- Presses an interlock switch when a side cover is fitted, so that the switch opens when the cover comes off.
- Datum: the cover's inner face, with the rod's axis square to it (mm).
- The switch's plunger, 5 mm across, must be held 73.5 from that face.
- On the way the rod passes two fixed sheet walls, with aligned 9 mm holes, between 64 and 69 from the cover.
- The cover is 1.5 sheet with a 4 mm hole on the axis for an M3 screw from outside.
- Push: allow 10 N along the axis.
- A live RF conductor runs about 50 mm away, so the rod should not bring earthed metal nearer to it.
- The cover is fitted by hand and the rod has to find its holes. 200 a year.

A plastic rod keeps metal out of the space near the live conductor and slides in the sheet holes without scoring them. Acetal is stiff enough and turns cleanly.

The diameter is 8 mm, which leaves 0.5 mm all round in the 9 mm holes. As a strut fixed at one end, 73.5 mm long, it buckles at about π² x 2,800 x 201 / (4 x 73.5²) = 257 N, far above the 10 N push.

The length is faced to 73.5 mm, because it sets how far the switch is pressed. The free end has a 1 mm chamfer to find the holes. The other end is tapped M3, 11 mm deep, so one screw holds the rod and lets it be centred in the cover's larger hole.

The part in build123d (millimetres):

```python
"""Striker."""

from build123d import *

THIN = 1.5
SWITCH_Y = 12
TAP_DEEP, CHIP_ROOM = 11, 2.5  # blind threads
LEAD_IN = 1
POD_X = -178
STRIKER = 8
SIDE_SWITCH_X = -91
STRIKER_LONG = SIDE_SWITCH_X - SWITCH_Y - POD_X - THIN
UNDER = (Align.CENTER, Align.CENTER, Align.MAX)


def blind_thread(size, core, deep=TAP_DEEP):
    """A tapped blind hole below z = 0, with the rest of its drilled core."""
    with BuildPart() as hole:
        Cylinder(size / 2, deep, align=UNDER)
        Cylinder(core / 2, deep + CHIP_ROOM, align=UNDER)
    return hole.part


with BuildPart() as striker:
    Cylinder(STRIKER / 2, STRIKER_LONG, align=UNDER)
    chamfer(striker.edges().sort_by(Axis.Z)[0], LEAD_IN)
    add(blind_thread(3, 2.5), mode=Mode.SUBTRACT)

result = striker.part
```
